We need the iron core for the wound, fixed half of a small fan motor, 20,000 a year. The rotor runs outside it.

The winding is three-phase, two-pole, single-layer, with six coils that each span from slot 1 to slot 6. Every slot takes 400 wires of 0.25 mm, filling no more than half the space left to them. The slot walls carry 1.05 mm of insulation, and a 0.5 mm wedge closes the slot behind its mouth. Wires are laid in from outside.

The core sits on a steel tube, 26.05 mm outside, which must carry 0.35 N m without slipping. The rotor's bore is 66 mm and its iron is 23 mm long, level with this part. Keep a running gap of 0.25 to 0.4 mm all round. Supply is 50 or 60 Hz, and the winding may reach 155 °C.

Alternating flux calls for thin sheets: 46 laminations of 0.5 mm M400-50A, stamped and interlocked to 23 mm. One outline serves throughout. Bore and outside are ground after stacking, to 26 and 65.4 mm. That leaves a 0.3 mm gap to the rotor and a 0.05 mm press fit on the tube.

Six coils in one layer need twelve slots. The teeth are parallel, 4.6 mm wide, so flux density stays even along them. The ring inside the slots carries half a pole's flux, worth 6/π teeth: 4.6 x 1.91 = 8.8 mm would match the teeth, and it has 8.5 mm.

The slots run from radius 21.5 to 31 mm. After insulation and wedge about 45 mm² remains. The copper takes 400 x 0.049 = 19.6 mm², a fill of 0.44. Mouths 2.4 mm wide let the wires in from outside, and 2 mm corner radii suit the insulation.

The model, in CadQuery:

```python
"""Stator stack."""

from math import cos, radians, tan
import cadquery as cq

DRAFT = 2
BORE_R, STACK_H, AIR_GAP = 33, 23, 0.3
TUBE_D = 26
SLOTS, TOOTH_W, SLOT_IN, SLOT_OUT, MOUTH = 12, 4.6, 21.5, 31, 2.4
STATOR_R = BORE_R - AIR_GAP


def lean(height, angle=DRAFT):
    return height * tan(radians(angle))


def stator_slot(inset=0):
    """One slot between two parallel teeth, less an even margin."""
    half = 180 / SLOTS
    wide = lambda x: lean(x, half) - (TOOTH_W / 2 + inset) / cos(radians(half))
    x0, x1 = SLOT_IN + inset, SLOT_OUT - inset
    points = [(x0, -wide(x0)), (x1, -wide(x1)), (x1, wide(x1)), (x0, wide(x0))]
    return cq.Sketch().polygon(points + points[:1]).vertices().fillet(2 - inset)


stock = 0

slot = cq.Workplane("XY").placeSketch(stator_slot()).extrude(STACK_H).val()

stack = (
    cq.Workplane("XY")
    .circle(STATOR_R + stock)
    .circle(TUBE_D / 2 - stock)
    .extrude(STACK_H)
    .polarArray(0, 180 / SLOTS, 360, SLOTS)
    .eachpoint(lambda loc: slot.moved(loc), combine="cut")
    .polarArray(STATOR_R, 180 / SLOTS, 360, SLOTS)
    .rect(6, MOUTH)
    .extrude(STACK_H, combine="cut")
)

result = stack
```
